We need 200,000 round ear covers a year for a toy robot's helmet, two on each robot. The helmet is split front to back through the ear's axis, and its halves close on the cover from both sides during assembly. Nothing else should be needed to hold it.

Take the floor of the helmet's recess as zero, outward positive. The recess is 24.2 mm in diameter. In its middle is a 14.2 mm hole through a wall that runs from -0.25 to about -1.35 mm at the hole. Inside the helmet there is room down to -5 mm. Outside, stay within 8 mm.

A child may pull at it with 70 N, and a raised arm comes to rest against it.

The two closing halves can do the fastening, so the cap has a groove: a 14 mm neck with a 17.2 mm flange behind the wall. The fit leaves about 0.1 mm of play, enough to close without pinching.

A 70 N pull shears the flange round the neck: 70 / (π x 14 x 1.2) = 1.3 MPa, which is little for ABS. I mould it, with two slides to form the groove.

The outer disc is 23.4 mm across and covers the hole's edge with 0.4 mm left round it. It stands 6.2 mm proud, with a rounded shoulder and a shallow ring on its face. The middle is hollow from behind, leaving a 1.2 mm neck wall. The rim round the hollow stays solid, about 6 mm wide. It is the thickest section, so it sets the cooling time and is where I would look for sink marks.

CAD program (CadQuery, mm):

```python
"""Ear cap."""

import cadquery as cq

EAR_R = 11.7
EAR_WEB = 1.4
EAR_NECK = 7
EAR_FLANGE = 8.6


def turned(profile):
    """A solid of revolution from (radius, length) points, closed on the axis."""
    points = [(0, profile[0][1]), *profile, (0, profile[-1][1])]
    plane = cq.Plane(origin=(0, 0, 0), xDir=(0.6, 0.8, 0), normal=(0.8, -0.6, 0))
    return cq.Workplane(plane).polyline(points).close().revolve(360, (0, 0, 0), (0, 1, 0))


EAR_BACK = -EAR_WEB - 1.3
EAR_CROWN = 39.4  # radius of the domed top, centred on the axis


def make_ear_cap():
    """z = 0 is the floor of its recess; the groove under it is trapped in the helmet's seam."""
    crown_mid = (2.8, 6.2 - EAR_CROWN + (EAR_CROWN**2 - 2.8**2) ** 0.5)
    body = (
        cq.Workplane("XZ")
        .moveTo(0, 4.6)
        .lineTo(EAR_NECK - 1.4, 3.9)
        .lineTo(EAR_NECK - 1.2, EAR_BACK)
        .lineTo(EAR_FLANGE, EAR_BACK)
        .lineTo(EAR_FLANGE, -EAR_WEB - 0.1)
        .lineTo(EAR_NECK, -EAR_WEB)
        .lineTo(EAR_NECK, -0.2)
        .lineTo(EAR_R, 0.05)
        .lineTo(EAR_R - 0.1, 2)
        .threePointArc((10.6, 3.7), (8.6, 4.8))
        .lineTo(8.2, 4.8)
        .lineTo(7.9, 5.7)
        .lineTo(6.5, 5.8)
        .lineTo(6.3, 5.3)
        .lineTo(5.8, 5.3)
        .lineTo(5.6, 5.8)
        .threePointArc(crown_mid, (0, 6.2))
        .close()
        .revolve(360, (0, 0, 0), (0, 1, 0))
    )
    return body.cut(ring_mark(3.6, 6.1))


def ring_mark(r, top):
    return turned([(r + 0.6, top + 0.5), (r, top - 0.4)]).cut(turned([(r - 1.1, top + 0.6), (r - 0.4, top - 0.5)]))


result = make_ear_cap()
```
